Design the upright plate that joins a stacker's two forks to its lifting carriage. Sizes are from the floor and the truck's centre line, with the forks down.

In front, each fork brings two 20 mm spars, 108 to 128 and 257 to 277 out, and 25 to 525 high. The fork's flanks reach from 100 to 285 out. Each fork carries 9.81 kN, 660 ahead of the plate.

Behind, two 15 mm roller cheeks stand 262 to 277 out, 40 to 560 high. Chain lugs join at 200 to 220 high, 185 to 262 out, and a small wire tab at 520, within 30 of the centre. The mast rails begin 45 behind the plate's front face.

The plate comes down over two fixed wheel arms, 114 wide, centred 192.5 out, with their tops at 78. An M18 pallet sensor looks forward at 130, on the centre line.

Everything it carries but the sensor is welded to one flat plate, so it is plasma-cut from 25 mm S355. That leaves 20 mm to the mast rails.

Over each wheel arm is a notch 129 wide, with its top 82 above the floor: 7.5 clear a side and 4 above. Lugs beside the notches reach down to 25, so that the spars' feet and the flanks are backed to the bottom. Their corners are cut back by 5 to lead the plate over the arms.

The main part is 630 wide and reaches up to 600, and so backs the spars and cheeks over their full height. The outer spars stand in line with the cheeks, which gives their load a direct way. Low wings run out to 398.

A window of 170 by 300 takes out about 10 kg, and stops 23 short of the inner spars. The sensor's hole is tapped at 130. Free edges get a 0.5 chamfer; the notches' tops stay square for welding.

CAD program (FreeCAD, mm):

```python
"""Carriage plate, drawn lying flat: x runs across from the truck's centre line, y up from the floor, and z back from the front face."""

import FreeCAD as App
import Part
from FreeCAD import Vector

PLATE_BREAK = 0.5  # chamfer on the cut edges that a hand meets, made on the mill
SILL = 38
FACE_T = 25
FORK_W = 185
FORK_Y = 192.5
FORK_TOP = 90
FORK_FOOT = 25
FORK_T = 8
SPAR_T = 20
FORK_LEAD = 5
SPAR_Y = FORK_W / 2 - FORK_T - SPAR_T
PALLET_SENSOR_Z = 130


def both(half):
    """Half an outline and its mirror image."""
    return [*half, *[(-u, v) for u, v in reversed(half)]]


def rounded(solid, r, corners):
    """The solid with its upright edges at corners (x, y) filleted."""
    edges = [
        e for e in solid.Edges
        if any((e.CenterOfMass - Vector(x, y, FACE_T / 2)).Length < 0.01 for x, y in corners)
    ]
    return solid.makeFillet(r, edges)


def deburred(blank, t, size, but):
    """A piece cut from sheet of thickness t, with its outline and openings chamfered on both faces; round holes stay square."""
    cut = [e for e in blank.Edges if abs(e.CenterOfMass.z - t / 2) > 1 and not e.isClosed()]
    return blank.makeChamfer(size, [e for e in cut if not but(e)])


def carriage_plate_blank():
    """Notched like the inside of the forks; beside each notch two lugs reach down behind the spars and the flanks."""
    lug = [
        (FORK_W / 2 + 20, SILL),
        (FORK_W / 2 + 6, FORK_FOOT),
        (SPAR_Y + FORK_LEAD, FORK_FOOT),
        (SPAR_Y, FORK_FOOT + FORK_LEAD),
        (SPAR_Y, FORK_TOP - FORK_T),
    ]
    half = [(FORK_Y - y, z) for y, z in both(lug)]
    half += [(398, SILL), (398, 172), (380, 192), (315, 192), (315, 600)]
    points = [Vector(x, y, 0) for x, y in both(half)]
    plate = Part.Face(Part.makePolygon(points + points[:1])).extrude(Vector(0, 0, FACE_T))
    plate = rounded(plate, 20, [(-315, 192), (315, 192)])
    plate = rounded(plate, 25, [(-315, 600), (315, 600)])

    window = Part.makeBox(170, 300, FACE_T, Vector(-85, 200, 0))
    window = rounded(window, 30, [(-85, 200), (85, 200), (85, 500), (-85, 500)])
    sensor_hole = Part.makeCylinder(18 / 2, FACE_T, Vector(0, PALLET_SENSOR_Z, 0))
    return plate.cut(window).cut(sensor_hole)


welded = lambda edge: abs(edge.CenterOfMass.y - FORK_TOP + FORK_T) < 1

result = deburred(carriage_plate_blank(), FACE_T, PLATE_BREAK, but=welded)
Part.show(result)
```
